Under each motor of a spraying drone a controller sits in an aluminium pocket, and this seal keeps rain, hose water and chemicals out of it. The pocket's mouth is 107 x 40 mm with corners of 7 mm radius; round it runs a step 3 mm wide and 1.4 mm deep, with outer corners of 10 mm, and a metal cover, flat over the step, is screwed down until it meets the metal outside the step. A lip under the cover reaches 2 mm down into the pocket, 0.15 mm clear of its wall all round. The cover is opened now and then for service, and 3,000 seals are needed a year.

The cover closes metal to metal, so the gap left for the seal is always 1.4 mm and the screws can't crush it. What I choose is the material and its free thickness.

Screws at only a few places won't press a solid rubber strip evenly, so I take closed-cell silicone foam. It needs little force, doesn't soak up water and springs back when the cover is opened. At 2 mm free it is squeezed by 0.6 mm, or 30 %, which takes up small errors in the milled step.

It is one closed ring that fills the step's width: 113 x 46 mm outside, 107 x 40 mm inside. The cover's lip passes inside it with only 0.15 mm to spare, so the ring is pushed out against the step's wall before the cover goes on. A ring has no butt joint to leak, as a strip laid round the corners would. A steel-rule die cuts it from sheet in one stroke.

CAD program (CadQuery, mm):

```python
"""Pod gasket."""

import cadquery as cq

POCKET_X = (-68, 39)
POCKET_W = 40
POCKET_CORNER = 7
REBATE_W = 3
POD_GASKET_FREE = 2


def pod_pocket(grow=0):
    return (
        cq.Workplane("XY", origin=(sum(POCKET_X) / 2, 0, 0))
        .rect(POCKET_X[1] - POCKET_X[0] + 2 * grow, POCKET_W + 2 * grow)
        .extrude(POD_GASKET_FREE)
        .edges("|Z")
        .fillet(POCKET_CORNER + grow)
    )


gasket = pod_pocket(REBATE_W).cut(pod_pocket())

result = gasket
```
